- Fits on the lower end of a 27 mm mast tube, guides it inside a larger fixed tube and stops it at full stroke.
- Datum: the lower end of the 27 mm tube.
- Outer tube: bore 28.2, hard anodised; travel 151 mm. A bush, 8 long with a 27.1 bore, closes its mouth and is the upper stop.
- Steel tape, 16 wide and cupped 2.5, runs up the axis and needs guiding at this level.
- Two pins with 3 mm heads join ring and tube, on opposite sides, 26 up.
- Two leaf springs, 20 x 4, stand on the tube's back, a quarter turn from the pins, at 12 and 40 up, and press on the outer tube.
- Raised, the mast tilts the joint with 2.6 N m. The stop takes 18 N. At least 60 mm of overlap must remain.
- No lubricant. 30 a year.

Overlap sets the length. With the bush's 8 mm, a 52 mm ring leaves 60 mm at full stroke, and the 2.6 N m becomes about 2,600 / 60 = 43 N at each end.

Between the tubes there is only 0.6 mm. The ring is 28.1 mm outside and 27.04 mm inside, so its wall is 0.53 mm, with 0.1 mm of play in the outer tube. Acetal slides dry on the anodised bore. The ring is turned from rod, which holds these diameters better than printing would. They are for tubes of nominal size: drawn tube can vary by more than the 0.04 mm between ring and tube, so each ring is turned to suit its two measured tubes.

It is a cup. Its 1 mm floor carries the tube's end and has a 16.6 × 3.2 mm slot that steadies the tape, with a 0.4 mm lead-in below for threading.

Two upright windows, 20.6 × 4.3 mm, let the leaves reach the outer tube. Two 3 mm holes take the pins' heads. The rim itself meets the bush at the top of the stroke.

CAD program (CadQuery, mm):

```python
"""Stop ring 27. A long cup that slides in the outer tube. Its rim meets the bush at full stroke, its floor guides the tape, and two windows take the drag leaves."""

import cadquery as cq

TUBE_D = (29, 27, 25, 23, 21, 19, 17, 15)
TUBE_WALL = 0.4
STAGES = len(TUBE_D) - 1
RING_PLAY = 0.1
RING_FIT = 0.04
RING_L = 52
RING_FLOOR = 1
RING_CHAMFER = 0.2
LEAF_L = 20
LEAF_W = 4
LEAF_Z, LEAF_WINDOW = (12, 40), (LEAF_L + 0.6, LEAF_W + 0.3)
BUTTON_Z = RING_L / 2
BUTTON_HEAD = (3, 0.4)
TAPE_W = 16
TAPE_SLOT = 3.2
SLOT_LEAD_IN = 0.4
TONGUE_W = 10


def half_section(points):
    """The (radius, height) outline of a round piece about Z."""
    return cq.Workplane("XZ").polyline(points).close()


def ring_sizes(k):
    """Bore, outside and slot of the stop ring on the lower end of tube k. The slot in the smallest tube's ring passes only the tape's narrowed end, the tongue."""
    return TUBE_D[k] + RING_FIT, TUBE_D[k - 1] - 2 * TUBE_WALL - RING_PLAY, ((TAPE_W if k < STAGES else TONGUE_W) + 0.6, TAPE_SLOT)


def ring_outline(k):
    outside = ring_sizes(k)[1] / 2
    return [(outside - RING_CHAMFER, -RING_FLOOR), (outside, RING_CHAMFER - RING_FLOOR), (outside, RING_L)]


k = 1

bore, outside, slot = ring_sizes(k)
tape_slot = cq.Workplane("XY").slot2D(*slot).extrude(-RING_FLOOR)
windows = (
    cq.Workplane("XZ")
    .pushPoints([(0, z) for z in LEAF_Z])
    .slot2D(*LEAF_WINDOW, angle=90)
    .extrude(-outside)
)
button_holes = (
    cq.Workplane("YZ", origin=(0, 0, BUTTON_Z))
    .circle(BUTTON_HEAD[0] / 2)
    .extrude(outside, both=True)
)

stop = (
    half_section([(0, -RING_FLOOR), *ring_outline(k), (bore / 2, RING_L), (bore / 2, 0), (0, 0)])
    .revolve(360, (0, 0, 0), (0, 1, 0))
    .cut(tape_slot)
    .faces("<Z")
    .edges()
    .filter(lambda e: e.Length() < slot[0])
    .chamfer(SLOT_LEAD_IN)
    .cut(windows)
    .cut(button_holes)
)

result = stop
```
